Between a hotplate's hot pan and the stirring drive below it there must be a barrier against radiant heat, which also throws off drips.

Heights are from the tops of three ceramic spacers, Ø10, that it stands on. They sit on radius 48 mm at 90, 210 and 330° round the plate's axis. M4 legs run through them, move 0.26 mm outward when hot and press down with up to 110 N each. Ø9 washers on top carry the pan, Ø123, whose floor is at +1.4. On the same radius two Ø4 stems pass at 0 and 60° and a Ø7 bush at 180°. The hood over the rotating magnet, Ø79, tops out at −1.4, and a second barrier lies at −7. Drips fall from an edge of Ø135 at +8.5. The magnet's field must pass. 5,000 a year.

Thin polished metal with air on both sides stops radiant heat without soaking up liquid, and 304 lets the magnet's field through. The sheet is 0.6 mm, which fits under the washers with the pan at its height.

The middle stays closed. An opening there would let the magnet's hood look straight at the hot pan.

The disc is Ø138, so it catches what falls from the Ø135 edge. From Ø119 outward the rim curves down by 3.5 mm, which sends drips off the outside and stiffens the sheet. The curve is a gentle 14 mm radius, pressed in one operation after blanking.

Leg holes are 5 mm, giving 0.5 mm all round for the 0.26 mm of movement. The other three are 9 mm, 1 mm clear of the bush. They are pierced after forming, and polishing also takes the burr off the rim.

CAD program (build123d, mm):

```python
"""Top shield."""

from math import cos, radians, sin, sqrt
from build123d import *

def polar(radius, angle, centre=(0, 0)):
    return centre[0] + radius * cos(radians(angle)), centre[1] + radius * sin(radians(angle))


BOLT_R = 48
STUD_ANGLES = (90, 210, 330)
STUDS = [polar(BOLT_R, a) for a in STUD_ANGLES]
LEADS = [polar(BOLT_R, a) for a in (0, 60, 180)]
LEAD_HOLE = 9
SHEET = 0.6
SHIELD_D = 138
SHIELD_DROP = 3.5
SHIELD_R = 14


def pierce(holes):
    for points, d in holes:
        with Locations(*points):
            Cylinder(d / 2, 40, mode=Mode.SUBTRACT)


SHIELD_FLAT = SHIELD_D / 2 - sqrt((SHIELD_R + SHEET) ** 2 - (SHIELD_R - SHIELD_DROP + SHEET) ** 2)
PAN_HOLES = [(LEADS, LEAD_HOLE), (STUDS, 5)]  # with room for the legs to move outward
holes = PAN_HOLES

with BuildPart() as shield:
    with BuildSketch(Plane.XZ):
        with BuildLine():
            flat = Line((0, SHEET / 2), (SHIELD_FLAT, SHEET / 2))
            JernArc(flat @ 1, (1, 0), SHIELD_R + SHEET / 2, -60)
        trace(line_width=SHEET)
    revolve(axis=Axis.Z)
    Cylinder(SHIELD_D / 2, 2 * SHIELD_R, mode=Mode.INTERSECT)
    pierce(holes)

result = shield.part
```
